This piece joins a robot's base reducer to the shoulder that turns on it. Heights are from the reducer's output face, upwards.

- Reducer output: 56 mm across, eight M5 on a 42 mm circle, the first at 22.5°, and a 2.5 mm pin shank to hold at 0° on that circle.
- Shoulder: flat underside at 17.75 mm, an 84 mm bore, M5 threads at 54 mm radius at ±24°, ±72° and ±120°, and a 4 mm dowel at −90°. These screws are driven from below, through 10 mm holes in the base.
- A rubber seal lip for a 140 mm diameter runs at about 12 mm height.
- A 20 mm cable tube clips through a wall 8 mm thick.
- End stop, centred at 180° and 60 mm radius: a steel slider 10 × 20 × 12 mm between two urethane tubes, 12 mm thick and 42 mm long. Its 5 mm pin hangs down and swings 20° each way. A fixed pin below ends at 1.5 mm.

Loads: 102 N m at the stop, 50 N m of tilt, 113 N m of tilt while the drive that swings the arm on the shoulder is at its peak, and up to 528 N m of tilt for an instant if the arm runs into its own front stop on the shoulder. 200 a year.

Apart from the stop and the holes, everything is concentric, so I turn the hub from 6061 and mill the rest. A 56 mm recess, 1.5 mm deep, centres it on the reducer, and a spigot of 83.97 mm centres the shoulder.

The flange is 140 mm across, and its rim is the seal's running face. It is anodised, since the lip would wear bare aluminium. The flange starts at 2.5 mm, 1 mm above the fixed pin.

The stop lies in a curved pocket, 12 mm wide and 12.3 mm deep, milled from the top. The shoulder closes it, so it needs no lid. A 6 mm slot through its floor lets the pin swing. The wall outside the pocket is 4 mm.

The shoulder's screw heads are sunk 5.5 mm from below in 10 mm bores. At the stop each of the six carries 102 / 0.054 / 6 = 315 N, which their clamping easily holds by friction. Tilt loads the eight reducer screws most: the arm's blow of 528 N m pulls with up to 2 × 528 / (8 × 0.021) = 6300 N at each. M5 screws of class 8.8, tightened to 6 N m, clamp with about 7000 N, so they hold it, but with little to spare. The floor over the reducer is 8 mm, as the cable tube's clip needs.

CAD program (CadQuery, mm):

```python
"""Hub of J1, the robot's base joint. The seal's lip runs on its rim. z = 0 is the base's underside, 150 mm below the reducer's output face."""

import math
import cadquery as cq

SEAM_HEIGHT = 167
SEAM_GAP = 1.5
DOME_FOOT = SEAM_HEIGHT + SEAM_GAP / 2
CLEARANCE = {2: 2.4, 2.5: 2.9, 3: 3.4, 4: 4.5, 5: 5.5, 6: 6.6}
SLIP = 0.03
LEAD_IN = 0.5
PIN_GRIP = 0.02
J1_GEAR = {"reach": 28, "output": 56, "out_circle": 42, "out_screw": 5, "out_count": 8}
REGISTER = 1.5
DIAMOND_SHANK = 2.5
DECK_Z = 122
HUB_FLANGE_Z = 152.5
HUB_FLOOR_Z = 158
HUB_D = 140
HUB_SPIGOT = 84
HUB_SCREW_R = 54
ACCESS_D = 10
HUB_SCREWS = [(HUB_SCREW_R * math.cos(math.radians(a)), HUB_SCREW_R * math.sin(math.radians(a))) for a in range(-120, 121, 48)]
HUB_DOWEL = (0, -HUB_SCREW_R)
PIN_R = 60
SLIDER = (10, 20, 12)
BUFFER_D = 12
BUFFER_POCKET, PIN_SLOT, POCKET_FLOOR_Z = (BUFFER_D, 49.5), (6, 20), DOME_FOOT - SLIDER[2] - 0.3  # width, degrees each way
J1_TUBE = (20, 18, 88)


def ring(count, circle, start=0):
    return [(circle / 2 * math.cos(a), circle / 2 * math.sin(a)) for a in (math.radians(start + 360 * k / count) for k in range(count))]


def holes(spots, d, start, end):
    return cq.Workplane("XY", origin=(0, 0, start)).pushPoints(spots).circle(d / 2).extrude(end - start)


def turned(profile):
    """Revolves corners (diameter, place along the axis, chamfer if any)."""
    points = []
    corners = [cq.Vector(c[0] / 2, c[1]) for c in profile]
    for k, p in enumerate(corners):
        points += [p + (corners[n % len(corners)] - p).normalized() * profile[k][2] for n in (k - 1, k + 1)] if profile[k][2:] else [p]
    return cq.Workplane("XZ").polyline([(p.x, p.y) for p in points]).close().revolve(360, (0, 0), (0, 1))


def hub_slot(width, each_way, floor):
    def at(radius, degrees):
        a = math.radians(degrees)
        return (radius * math.cos(a), radius * math.sin(a))

    inner, outer = PIN_R - width / 2, PIN_R + width / 2
    start, end = 180 - each_way, 180 + each_way
    return (
        cq.Workplane("XY", origin=(0, 0, floor))
        .moveTo(*at(outer, start))
        .threePointArc(at(outer, 180), at(outer, end))
        .tangentArcPoint(at(inner, end), relative=False)
        .threePointArc(at(inner, 180), at(inner, start))
        .tangentArcPoint(at(outer, start), relative=False)
        .close()
        .extrude(DOME_FOOT - floor)
    )


face, pilot, top = DECK_Z + J1_GEAR["reach"], HUB_SPIGOT - SLIP, DOME_FOOT + 4
output_spots = ring(J1_GEAR["out_count"], J1_GEAR["out_circle"], 180 / J1_GEAR["out_count"])
dowel_spot = (J1_GEAR["out_circle"] / 2, 0)

hub = (
    turned([(J1_TUBE[0], face), (J1_GEAR["output"], face), (J1_GEAR["output"], face - REGISTER, LEAD_IN), (78, face - REGISTER, LEAD_IN), (78, HUB_FLANGE_Z),
            (HUB_D, HUB_FLANGE_Z, 1.5), (HUB_D, DOME_FOOT, LEAD_IN), (pilot, DOME_FOOT), (pilot, top, LEAD_IN), (70, top, 1), (70, HUB_FLOOR_Z), (J1_TUBE[0], HUB_FLOOR_Z, LEAD_IN)])
    .cut(holes(output_spots, CLEARANCE[J1_GEAR["out_screw"]], face, HUB_FLOOR_Z))
    .cut(holes([dowel_spot], DIAMOND_SHANK - PIN_GRIP, face, HUB_FLOOR_Z))
    .cut(holes(HUB_SCREWS, CLEARANCE[5], HUB_FLANGE_Z, DOME_FOOT))
    .cut(holes(HUB_SCREWS, ACCESS_D, HUB_FLANGE_Z, HUB_FLOOR_Z))
    .cut(holes([HUB_DOWEL], 4 - PIN_GRIP, HUB_FLANGE_Z, DOME_FOOT))
    .cut(hub_slot(*BUFFER_POCKET, POCKET_FLOOR_Z))
    .cut(hub_slot(*PIN_SLOT, HUB_FLANGE_Z))
)

result = hub
```
